The nut climbs a turning Tr 24 x 5 right-hand steel screw and lifts a push tube with 10 kN. Heights are from its underside.

- The push tube, 40 mm outside and 30 mm bore, stands on it at 17 mm. Its M33 x 1.5 socket is threaded from 19 to 42 mm.
- It slides in an aluminium tube of 46 mm bore. Two opposite ribs, 8 mm wide with tips 20.6 mm from the axis, stop it turning against 21.5 N m, or 40 at worst. It is slid down onto them.
- A safety nut, 33.8 mm across and 12 mm high, hangs in its lower end with 1.5 mm free above, held by a radial 4 x 8 mm pin at 7 mm.
- At the upper dead stop a 29 mm collar presses on its top, at 56 mm, with 11 kN.
- At the lower dead stop its underside lands on a shoulder of the cast aluminium housing, of 35 mm bore, with up to 19 kN.

Greased. 600 pieces yearly.

A nut that runs loaded on steel is made of phosphor bronze, here turned from tube. The safety nut's recess takes the lowest 13.5 mm. Above it 39 mm of thread remains between the countersinks, 7.8 turns of 169 mm², so the flanks bear 7.6 MPa.

The 45.5 mm flange has 0.5 mm of play in the bore and carries the push tube. Two milled slots, 8.4 mm wide, take the ribs, with lead-ins at the lower end because the nut meets the ribs that way. Above the M33 thread the body drops to 29.5 mm and runs up inside the tube, which gives thread length without a longer flange.

Both thread ends are countersunk at 120 degrees to 25 mm, past the thread root, so the thread runs out blunt. The collar then bears on the flat rim outside the countersink at about 80 MPa. At the lower stop the underside has some 520 mm² on the housing's shoulder, so 19 kN give 37 MPa there and 14 MPa on the flanks, which both metals bear. The pin hole lies midway between the slots.

The model, in build123d:

```python
"""Main nut."""

from math import hypot, radians, tan
from build123d import *

CLEAR = 0.2
SCREW_LEAD = 5
FLANK_ANGLE = 30
THREAD_DEPTH, THREAD_GAP = 2.75, 1.8
NUT_LENGTH, NUT_BORE = 56, 19
NUT_FLANGE_D, NUT_FLANGE_H = 45.5, 17  # it slides in the outer tube's bore, which stays as extruded
NUT_THREAD_END, SLOT_LEAD_IN = 40, 1.2
SINK_ANGLE, SINK_OVER = 120, 0.5  # both nuts are countersunk past the thread's root, so that its ends run out blunt
SAFETY_D = 33.8
SAFETY_H = 12
SAFETY_DROP = 1.5
SAFETY_PIN = (4, 8)
SAFETY_PIN_H = 7
KEY_RIB_W, KEY_RIB_R, KEY_RIB_PLAY = 8, 20.6, 0.2  # two ribs take the nut's torque
ROD_BORE = 30
ROD_THREAD = 33
UP = (Align.CENTER, Align.CENTER, Align.MIN)
THREAD_RELIEF = 2.2  # an outside relief is this much under its thread


def chamfered(rows):
    """The corners of an outline, with each chamfer as two."""
    out = []
    for k, (d, z, *c) in enumerate(rows):
        for other in (rows[k - 1], rows[(k + 1) % len(rows)]) if c else ():
            part = c[0] / hypot((other[0] - d) / 2, other[1] - z)
            out.append((d + (other[0] - d) * part, z + (other[1] - z) * part))
        out += [] if c else [(d, z)]
    return out


def half_section(rows):
    """The half section of a turned piece, to be revolved about Z."""
    return Face(Wire.make_polygon([(d / 2, 0, z) for d, z in chamfered(rows)]))


def groove_turns(crest_d, root_d, gap, angle, lead, first, last, starts=1):
    """A right-handed groove as single turns, a pitch apart, numbered from the one that starts on +X at z = 0."""
    over = 0.2 if crest_d > root_d else -0.2
    mouth = gap / 2 + abs((crest_d - root_d) / 2 + over) * tan(radians(angle / 2))
    rim, root = crest_d / 2 + over, root_d / 2
    section = Face(Wire.make_polygon([(root, 0, -gap / 2), (rim, 0, -mouth), (rim, 0, mouth), (root, 0, gap / 2)]))
    turn = Solid.sweep(section, Edge.make_helix(lead, lead, crest_d / 2), is_frenet=True)
    return [Pos(0, 0, k * lead / starts) * turn for k in range(first, last)]


def countersunk(bore, root_d, start, end):
    """The bore of a nut from its upper end down, with a countersink at each end."""
    mouth = root_d + SINK_OVER
    depth = (mouth - bore) / 2 / tan(radians(SINK_ANGLE / 2))
    return [(mouth, end), (bore, end - depth), (bore, start + depth), (mouth, start)]


RECESS_H = SAFETY_H + SAFETY_DROP
NUT_ROOT_D, NUT_SLOT_R = NUT_BORE + 2 * THREAD_DEPTH, KEY_RIB_R - 2 * KEY_RIB_PLAY
NUT_OUTSIDE = [
    (NUT_FLANGE_D, 0, 0.8), (NUT_FLANGE_D, NUT_FLANGE_H, 0.8), (ROD_THREAD - THREAD_RELIEF, NUT_FLANGE_H), (ROD_THREAD - THREAD_RELIEF, NUT_FLANGE_H + 3),
    (ROD_THREAD, NUT_FLANGE_H + 3), (ROD_THREAD, NUT_THREAD_END - 1.7), (ROD_BORE - 0.5, NUT_THREAD_END), (ROD_BORE - 0.5, NUT_LENGTH, 0.5)]
NUT_INSIDE = [*countersunk(NUT_BORE, NUT_ROOT_D, RECESS_H, NUT_LENGTH), (SAFETY_D + CLEAR, RECESS_H), (SAFETY_D + CLEAR, 0, 0.5)]

with BuildPart() as nut:
    revolve(half_section(NUT_OUTSIDE + NUT_INSIDE), Axis.Z)
    for turn in groove_turns(NUT_BORE, NUT_ROOT_D, THREAD_GAP, FLANK_ANGLE, SCREW_LEAD, 1, NUT_LENGTH // SCREW_LEAD + 1):
        add(Pos(0, 0, SCREW_LEAD / 2) * turn, mode=Mode.SUBTRACT, clean=False)
    with PolarLocations(NUT_SLOT_R, 2):
        Box(KEY_RIB_W, KEY_RIB_W + 2 * KEY_RIB_PLAY, 2 * NUT_FLANGE_H, align=(Align.MIN, Align.CENTER, Align.CENTER), mode=Mode.SUBTRACT)
    with BuildSketch(*[Plane.YZ.rotated((0, 0, turn)).offset(NUT_SLOT_R) for turn in (0, 180)]):  # lead-ins for the ribs
        Trapezoid(KEY_RIB_W + 2 * (KEY_RIB_PLAY + SLOT_LEAD_IN), 2 * SLOT_LEAD_IN, 45, align=(Align.CENTER, Align.MIN))
    extrude(amount=KEY_RIB_W, mode=Mode.SUBTRACT)
    with Locations(Location((0, 0, SAFETY_PIN_H), (90, 0, 0))):
        Cylinder(SAFETY_PIN[0] / 2, NUT_FLANGE_D, align=UP, mode=Mode.SUBTRACT)

result = nut.part
```
